Between a servo motor's housing and its rear cover sits the shield, 40 mm long, that carries brake, rear bearing and encoder. The datum is the housing's rear face, forward positive. The housing offers an 89 mm bore, M5 threads at (±44, ±24.5) and a dowel at (24.5, -44). The brake, 76 mm across, ends at +4, with M4 threads at (±21.2, ±21.2) and leads at radius 30, 105°. The 35 x 11 mm bearing ends at -8, with a 1 mm shim before it. The encoder's spring plate needs M3 threads at (±31, 0), z = -16. The cover brings an 86 mm spigot with an O-ring, and M4 screws at (±24.5, ±44), and must be levered off. An 86 x 2 mm O-ring on the shield's own spigot seals it in the housing; both joints must hold IP65. On top, at y = 50, a box needs M4 threads at x = ±17.5, z = -26, and an 11 mm plug passes at x = -12, z = -14. Loads are 11 N m, 114 N radial and 220 N rearward. Make 3,000 a year.

Brake and bearing must share one axis, so their seats and the front spigot are turned in one chucking. The blank is A356, gravity die cast with the web shut, so that a riser can feed it.

The brake sits 3 mm deep in a 76 mm seat against a web 5.5 mm thick. At 11 N m its four screws share 11 / 0.03 = 367 N, about 92 N each. The bearing seat is 12 mm deep, for bearing and shim, and the brake's body closes it. Behind it a lip 4.5 mm thick with a 29 mm bore takes the 220 N.

The M5 heads sink 19 mm from the rear, leaving 21 mm under them, so 30 mm screws are enough. Two ribs inside the wall carry the encoder's plate. The sides lean 0.75° for the die. Two notches 1.5 mm deep in the rear edge take a lever for the cover.

CAD program (CadQuery, mm):

```python
"""Rear shield. z = 0 is the housing's rear face; names that end in _X are stations from the motor's mounting face, 182 ahead of it."""

from math import cos, radians, sin, sqrt, tan
import cadquery as cq

FRAME = 100
LAND_W, LAND_CHAMFER, BARREL_D, EDGE_R = 62, 2.5, 101, 0.6
FLANGE_T = 10
HOUSING_L = 172
SHIELD_L = 40
SHIELD_X = -FLANGE_T - HOUSING_L
CORE_DRAFT = 3
LONG_DRAFT = 0.75  # the rear shield's sides narrow by 0.5 toward the cover
GRAVITY_STOCK = 1
LEAD_IN = 0.5  # chamfer at each seat
SEAM = 0.5  # the broken edge at the shield's rear end
PAST = FRAME * 0.72  # a radius beyond the frame's corners
THREADS = {3: (0.5, 2.5, 3.4), 4: (0.7, 3.3, 4.5), 5: (0.8, 4.2, 5.5), 6: (1, 5, 6.6)}
SPIGOT_D = 86
SHIELD_SPIGOT_D = 89
SPIGOT_L = 7
SPIGOT_PLAY = 0.02
GROOVE_W = 2.8
GROOVE_DEPTH = 1.5
GROOVE_AT = 3.4
SHIELD_SCREW_AT = [(x, y) for x in (-44, 44) for y in (-24.5, 24.5)]
COVER_SCREW_AT = [(y, x) for x, y in SHIELD_SCREW_AT]
SHIELD_SEAT = 21
COUNTERBORE = {4: 7.5, 5: 9}
PRY_ANGLES, PRY_R, PRY_W, PRY_DEPTH = (45, 225), 46.5, 8, 1.5  # notches to lever the cover out of its greased O-ring
BLIND_TAP = {3: (6.5, 8.5), 4: (12.5, 15), 5: (11, 13.5)}  # depths of thread and drill
REAR_DOWEL_AT = COVER_SCREW_AT[1]
DOWEL_OUT = 4
DOWEL_HOLE = 4.1
REAR_BEARING, REAR_BEARING_X = (15, 35, 11, 21.4), -190  # 6202, its rear face
REAR_SHOULDER_X = REAR_BEARING_X + REAR_BEARING[2]
SHIM_T = 1
SHIELD_WEB, REAR_HUB_D, REAR_HUB_L, REAR_LIP_D = 1.5, 43, 12.5, 29
BRAKE_D = 76
BRAKE_X = REAR_SHOULDER_X + SHIM_T
BRAKE_PCD = 60
BRAKE_LEAD_ANGLE, BRAKE_LEAD_D = 105, 8  # the leads leave its back on the screws' circle, by a hole in the shield that passes their plug
PLATE_X = -198
PLATE_OUTER_R = 31
PLATE_EAR = 8
BOX_X = -181
BASE_SCREW_AT = [(x, y) for x in (-27, 27) for y in (-17.5, 17.5)]
REAR_GROMMET_AT = (-15, -12)
LEAD_HOLE_D = 11.5  # passes the encoder's plug
BOSS_D = 6.5


def turned(contour):
    """A solid of revolution about z through the points (radius, z); a third number rounds that corner."""
    section = cq.Sketch().polygon([corner[:2] for corner in [*contour, contour[0]]])
    for r, z, radius in [corner for corner in contour if len(corner) == 3]:
        section = section.vertices(cq.selectors.NearestToPointSelector((r, z, 0))).fillet(radius).reset()
    return cq.Workplane("XZ").placeSketch(section).revolve(360, (0, 0, 0), (0, 1, 0))


def ring(bore, outside, z0, z1):
    return turned([(bore / 2, z0), (outside / 2, z0), (outside / 2, z1), (bore / 2, z1)])


def bored(contour):
    """What a boring bar takes out inside the contour."""
    return turned([(0, contour[0][1]), *contour, (0, contour[-1][1])])


def faced(contour, way):
    """What a turning tool takes off outside the contour, at the end that looks along way."""
    beyond = contour[0][1] + way * 5
    return turned([(contour[0][0], beyond), *contour, (contour[-1][0], beyond)])


def drilled(d, depth):
    """A hole down from z = 0 that ends in a 140 degree drill point."""
    return turned([(0, 0), (d / 2, 0), (d / 2, -depth), (0, -depth - d / 2 * tan(radians(20)))])


def tapped(size, thread_depth, drill_depth):
    return drilled(THREADS[size][1], drill_depth).union(ring(0, size, -thread_depth, 0))


def from_rear(tool):
    """The tool turned over, to work from the rear."""
    return tool.rotate((0, 0, 0), (1, 0, 0), 180)


def lean(height, angle):
    return height * tan(radians(angle))


def polar(radius, angle):
    return radius * cos(radians(angle)), radius * sin(radians(angle))


def diagonals(pcd):
    return [polar(pcd / 2, 45 + 90 * k) for k in range(4)]


def spigot_contour(d, face, way, start_r):
    """End face, lead-in, seat and joint face of a spigot that stands on z = face."""
    r, end = (d - SPIGOT_PLAY) / 2, face + way * SPIGOT_L
    return [(start_r, end), (r - LEAD_IN, end), (r, end - way * LEAD_IN), (r, face), (PAST, face)]


def spigot_groove(d, face, way):
    """Root diameter and the two flanks of the spigot's O-ring groove."""
    middle = face + way * GROOVE_AT
    return d - 2 * GROOVE_DEPTH, middle - GROOVE_W / 2, middle + GROOVE_W / 2


def spigot_cut(d, face, way, start_r):
    root, z0, z1 = spigot_groove(d, face, way)
    return faced(spigot_contour(d, face, way, start_r), way).union(ring(root, d + 2, z0, z1))


def seal_mouth(d, face, inward):
    """The 25 degree lead-in of a bore that takes an O-ring."""
    return [(d / 2 + 0.7, face), (d / 2, face + inward * 1.5)]


def frame_outline(stock=0):
    """Four lands on a barrel; the corner recesses clear the mounting screws. Stock raises the top land."""
    end, side = FRAME / 2, LAND_W / 2
    shoulder, flat = end - LAND_CHAMFER, side - LAND_CHAMFER
    recess = sqrt((BARREL_D / 2) ** 2 - side**2)
    barrel = diagonals(BARREL_D)
    return (
        cq.Workplane("XY")
        .polyline([(recess, -side), (shoulder, -side), (end, -flat), (end, flat), (shoulder, side), (recess, side)])
        .threePointArc(barrel[0], (side, recess))
        .polyline(
            [(side, shoulder), (flat - stock, end + stock), (stock - flat, end + stock), (-side, shoulder), (-side, recess)],
            includeCurrent=True,
        )
        .threePointArc(barrel[1], (-recess, side))
        .polyline([(-shoulder, side), (-end, flat), (-end, -flat), (-shoulder, -side), (-recess, -side)], includeCurrent=True)
        .threePointArc(barrel[2], (-side, -recess))
        .polyline([(-side, -shoulder), (-flat, -end), (flat, -end), (side, -shoulder), (side, -recess)], includeCurrent=True)
        .threePointArc(barrel[3], (recess, -side))
        .close()
    )


def stocked_outline(stock):
    """With stock on the top land, which is milled for the base gasket."""
    outline = cq.Face.makeFromWires(frame_outline(stock).val())
    corners = [v for v in outline.Vertices() if v.Center().y < FRAME / 2 + stock / 2]
    return outline.fillet2D(EDGE_R, corners).outerWire()


def seam_cut(face, inset):
    """What breaks the outer edge of a rear joint face; the top land stays sharp, since the base gasket crosses it."""
    sections = [
        frame_outline().offset2D(up - inset - SEAM, "intersection").val().moved(cq.Location((0, 0, up)))
        for up in (0, SEAM + 0.2)
    ]
    kept = cq.Workplane(obj=cq.Solid.makeLoft(sections))
    return (
        cq.Workplane("XY")
        .box(2 * FRAME, 2 * FRAME, SEAM + 0.2, centered=(True, False, False))
        .translate((0, FRAME / 2 - LAND_CHAMFER - 2 * FRAME, 0))
        .cut(kept)
        .translate((0, 0, face))
    )


REAR_LEAD_HOLE = (REAR_GROMMET_AT[1], BOX_X - SHIELD_X + REAR_GROMMET_AT[0])
REAR_BASE_SCREWS = [(y, BOX_X - SHIELD_X + x) for x, y in BASE_SCREW_AT if x < 0]
TOP_WALL = 14  # depth that opens the top land into the bore

SHIELD_SPIGOT = (SHIELD_SPIGOT_D, 0, 1, BRAKE_D / 2 - 2)
BRAKE_FLOOR, BEARING_FLOOR, PLATE_SEAT = BRAKE_X - SHIELD_X, REAR_BEARING_X - SHIELD_X, PLATE_X - SHIELD_X
REAR_SEAT = [(BRAKE_D / 2 + LEAD_IN, SPIGOT_L), (BRAKE_D / 2, SPIGOT_L - LEAD_IN), (BRAKE_D / 2, BRAKE_FLOOR),
             (REAR_BEARING[1] / 2 + LEAD_IN, BRAKE_FLOOR), (REAR_BEARING[1] / 2, BRAKE_FLOOR - LEAD_IN), (REAR_BEARING[1] / 2, BEARING_FLOOR),
             (REAR_LIP_D / 2, BEARING_FLOOR), (REAR_LIP_D / 2, -REAR_HUB_L - 1)]
SHIELD_FACE = [(SPIGOT_D / 2 - 3, -SHIELD_L), (PAST, -SHIELD_L)]
COVER_SEAT_BORE = [*seal_mouth(SPIGOT_D, -SHIELD_L, 1), (SPIGOT_D / 2, SPIGOT_L + 1 - SHIELD_L), (SPIGOT_D / 2 - 2, SPIGOT_L + 3 - SHIELD_L)]
PLATE_SCREW_AT = [(-PLATE_OUTER_R, 0), (PLATE_OUTER_R, 0)]
BRAKE_LEAD_AT = polar(BRAKE_PCD / 2, BRAKE_LEAD_ANGLE)
PRY_AT = [polar(PRY_R + PRY_W / 2, angle) for angle in PRY_ANGLES]
SHIELD_TAPER = lean(SHIELD_L + GRAVITY_STOCK, LONG_DRAFT)


def shield_casting():
    stock = GRAVITY_STOCK
    rear, front = -SHIELD_L - stock, SPIGOT_L + stock
    rim_r, room_r, hub_r = SHIELD_SPIGOT_D / 2 + stock, SPIGOT_D / 2 - stock, REAR_HUB_D / 2
    brake_r, lip_r = BRAKE_D / 2 - stock, REAR_LIP_D / 2 - stock

    outline = stocked_outline(stock + 0.5)
    rear_outline = outline.offset2D(-lean(stock - rear, LONG_DRAFT), "intersection")[0]
    body = cq.Solid.makeLoft([outline.moved(cq.Location((0, 0, stock))), rear_outline.moved(cq.Location((0, 0, rear)))])
    spigot = turned([(0, 0), (rim_r + 2, 0), (rim_r + 2, stock), (rim_r + 0.3, stock, 1), (rim_r, front), (0, front)])

    core = turned([(0, rear), (room_r, rear), (room_r - 1.4, -SHIELD_WEB, 2), (hub_r + 0.6, -SHIELD_WEB, 2), (hub_r, -REAR_HUB_L), (0, -REAR_HUB_L)])
    # Two ribs carry the torque plate
    ribs = (
        cq.Workplane("XY", origin=(0, 0, PLATE_SEAT - stock))
        .pushPoints([(-room_r, 0), (room_r, 0)])
        .slot2D(2 * (room_r - PLATE_OUTER_R) + BOSS_D, BOSS_D)
        .extrude(-PLATE_SEAT, taper=-CORE_DRAFT)
    )
    return (
        cq.Workplane(obj=body)
        .union(spigot)
        .cut(core.cut(ribs))
        # The web is cast shut, to carry a riser
        .cut(bored([(brake_r, front), (brake_r - 0.3, BRAKE_FLOOR + stock, 1)]))
        .cut(bored([(lip_r, -REAR_HUB_L), (lip_r - 0.6, -SHIELD_WEB, 2)]))
    )


shield = shield_casting()
for tool in (spigot_cut(*SHIELD_SPIGOT), bored(REAR_SEAT), faced(SHIELD_FACE, -1), bored(COVER_SEAT_BORE), seam_cut(-SHIELD_L, SHIELD_TAPER)):
    shield = shield.cut(tool)

rear_face = cq.Workplane(cq.Plane(origin=(0, 0, -SHIELD_L), xDir=(1, 0, 0), normal=(0, 0, -1)))
spigot_end = cq.Workplane("XY", origin=(0, 0, SPIGOT_L))
shield = (
    shield.copyWorkplane(rear_face)
    .pushPoints(SHIELD_SCREW_AT)
    .cboreHole(THREADS[5][2], COUNTERBORE[5], SHIELD_L - SHIELD_SEAT)
    .copyWorkplane(spigot_end)
    .pushPoints(diagonals(BRAKE_PCD))
    .hole(THREADS[4][2])
    .copyWorkplane(spigot_end)
    .pushPoints([BRAKE_LEAD_AT])
    .hole(BRAKE_LEAD_D)
)

cover_tap = from_rear(tapped(4, *BLIND_TAP[4]))
for x, y in COVER_SCREW_AT:
    shield = shield.cut(cover_tap.translate((x, y, -SHIELD_L)))

shield = shield.cut(cq.Workplane("XY", origin=(0, 0, -SHIELD_L)).pushPoints(PRY_AT).circle(PRY_W / 2).extrude(PRY_DEPTH))

plate_spot = from_rear(ring(0, PLATE_EAR + 4, 0, 2))
plate_tap = from_rear(tapped(3, *BLIND_TAP[3]))
for x, y in PLATE_SCREW_AT:
    shield = shield.cut(plate_spot.translate((x, y, PLATE_SEAT))).cut(plate_tap.translate((x, y, PLATE_SEAT)))

shield = shield.cut(drilled(DOWEL_HOLE, DOWEL_OUT + 1).translate((*REAR_DOWEL_AT, 0)))

# The top land, milled flat and drilled
shield = (
    shield.cut(cq.Workplane("XY").box(2 * FRAME, FRAME, 2 * FRAME).translate((0, FRAME, 0)))
    .cut(cq.Workplane("XZ", origin=(0, FRAME / 2, 0)).pushPoints([REAR_LEAD_HOLE]).circle(LEAD_HOLE_D / 2).extrude(TOP_WALL))
    .cut(cq.Workplane("XZ", origin=(0, FRAME / 2, 0)).pushPoints(REAR_BASE_SCREWS).circle(4 / 2).extrude(TOP_WALL))
)

result = shield
```
